We need the removable front of a rice chute, through which staff see whether a portion is waiting. They pull it off daily to wash it. 2,000 a year.

Datum: centre of the chute's front face, at its lower edge. The chute is 214 wide there and 285.5 wide at 129 up, where a fixed band begins. At ±108, 64 up, the face has cups of 12 bore, 3 deep, with a steel disc at the bottom. A reed switch behind the 3 mm face, at 114 left, needs an 8 x 3 magnet opposite its lower end, 82 up.

Behind the cover hangs a bucket. Its two shaft ends, with 20 mm nuts, stand 24.5 forward at ±42, 89 up. Its leaves swing down to the lower edge, up to 8.5 forward, and rice falls there. You have 45 forward. Expect steam and knocks from bowls.

Staff must see through it and will knock it, so it is polycarbonate, injection moulded with a 2.5 mm wall. It is a shell open at the rear and top. Its sides continue the chute's slope and close in toward the front, which also lets the cavity leave forward.

The front is bowed at R1200, leans forward 4° and meets the sides in R14 corners. Its inside clears the shaft ends by about 4 mm. The window is a polished field, sunk 0.5 mm.

The floor is cut out from 196 wide at the rear to 184 wide, 17.5 mm forward. The leaves and the rice pass there, and a lip remains in front.

Two 11.4 mm pegs stand 3 mm out of the rear edge into the cups. Their chamfered tips find the way in, and each holds an 8 x 3 magnet that lands on the steel disc. They locate and hold the cover without a latch. A third seat, 0.3 mm short of the face, takes the switch's magnet.

CAD program (FreeCAD, mm):

```python
"""Chute cover, drawn in its place in the machine: the brief's datum is at (0, -188.5, 179), -Y is forward and +Z is up."""

import FreeCAD as App
import Part
from FreeCAD import Vector
from math import radians, tan

Y = Vector(0, 1, 0)
SIDES = (1, -1)


def both(*points):
    """Each point, and its twin across the middle plane."""
    return [(side * p[0], *p[1:]) for p in points for side in SIDES]


THIN_WALL = 2.5
SEAM = 0.3
DECK_Z = 308
CHUTE_Y, CHUTE_HALF, CHUTE_LOW, CHUTE_FLARE, CHUTE_SPLAY, CHUTE_FALL = -188.5, 107, 179, 15.5, 5.5, 2.6
COVER_FRONT, COVER_LEAN, COVER_BOW, COVER_R = -217, 4, 1200, 14
COVER_WINDOW = both((92, 273.5)) + both((76, 170))[::-1]
CATCHES = both((108, 243))
GUARD_MAGNET = (-114, 261)


def slope(angle):
    return tan(radians(angle))


def rod(d, at, way, length, draft=0):
    """A round peg or hole from a point; with draft it narrows along its way."""
    if draft:
        return Part.makeCone(d / 2, d / 2 - length * slope(draft), length, at, way)
    return Part.makeCylinder(d / 2, length, at, way)


def profile(points):
    """A closed wire through points."""
    return Part.makePolygon(points + points[:1])


def prism(points, way):
    return Part.Face(profile(points)).extrude(way)


def boss(d, tip, way, length):
    """A moulded boss, from its free end to its root."""
    return rod(d, tip, way, length, -0.6)


def chute_half(y, z):
    return CHUTE_HALF + (z - CHUTE_LOW) * slope(CHUTE_FLARE) + (y - CHUTE_Y) * slope(CHUTE_SPLAY)


def chute_body(inset, front, rear, drop=0):
    """The chute between two depths: it narrows downward and toward the front."""
    ends = []
    for y in (front, rear):
        low, high = CHUTE_LOW - (y - CHUTE_Y) * slope(CHUTE_FALL) - drop, DECK_Z + 20
        ends.append(profile([Vector(side * (chute_half(y, z) - inset), y, z) for side, z in ((1, low), (1, high), (-1, high), (-1, low))]))
    return Part.makeLoft(ends, True, True)


def cover_face(inset):
    """The bowed, leaning front of the smoked cover."""
    lean = Vector(0, -slope(COVER_LEAN), 1)
    centre = Vector(0, COVER_FRONT + COVER_BOW, CHUTE_LOW + COVER_BOW * slope(COVER_LEAN))
    return Part.makeCylinder(COVER_BOW - inset, 300, centre - lean * 100, lean)


def cover_body(inset):
    body = chute_body(inset, -240, -150, -inset).common(cover_face(inset)).Solids[0]
    front = [f for f in body.Faces if isinstance(f.Surface, Part.Cylinder)][0]
    body = body.makeFillet(COVER_R - inset, [e for e in front.Edges if e.BoundBox.ZLength > 50])
    bottom = min(body.Faces, key=lambda f: f.CenterOfMass.z)
    return body.makeFillet(5 - inset, sorted(bottom.Edges, key=lambda e: e.CenterOfMass.y)[:-1])


def cover_limits():
    points = [(CHUTE_Y, 100), (CHUTE_Y, DECK_Z - 0.5), (-240, DECK_Z - 1.1), (-240, 100)]
    return prism([Vector(-200, y, z) for y, z in points], Vector(400, 0, 0))


def cover_outlet():
    points = [(98, CHUTE_Y + 1), (92, -206), (-92, -206), (-98, CHUTE_Y + 1)]
    outlet = prism([Vector(x, y, 150) for x, y in points], Vector(0, 0, CHUTE_LOW + 4.5 - 150))
    corners = [e for e in outlet.Edges if e.CenterOfMass.y < -205 and abs(e.CenterOfMass.x) > 90]
    return outlet.makeFillet(5, corners)


cover = cover_body(0).cut(cover_body(THIN_WALL))
cover = cover.common(cover_limits())
cover = cover.cut(cover_outlet())
window = prism([Vector(x, -200, z) for x, z in COVER_WINDOW], Y * -40)
cover = cover.cut(window.cut(cover_face(0.5)))  # polished window
for (x, z), y in [(at, CHUTE_Y + 3) for at in CATCHES] + [(GUARD_MAGNET, CHUTE_Y - SEAM)]:  # chamfered pegs with magnet seats
    tip = Vector(x, y, z)
    peg = rod(9.4, tip, -Y, 1, -45).fuse(boss(11.4, tip - Y, -Y, 40).common(cover_face(1.5)))
    cover = cover.fuse(peg)
    cover = cover.cut(rod(8.1, tip, -Y, 3))
    cover = cover.cut(rod(7, tip, -Y, 40, 0.6).common(cover_face(THIN_WALL)))

result = cover.removeSplitter()
Part.show(result)
```
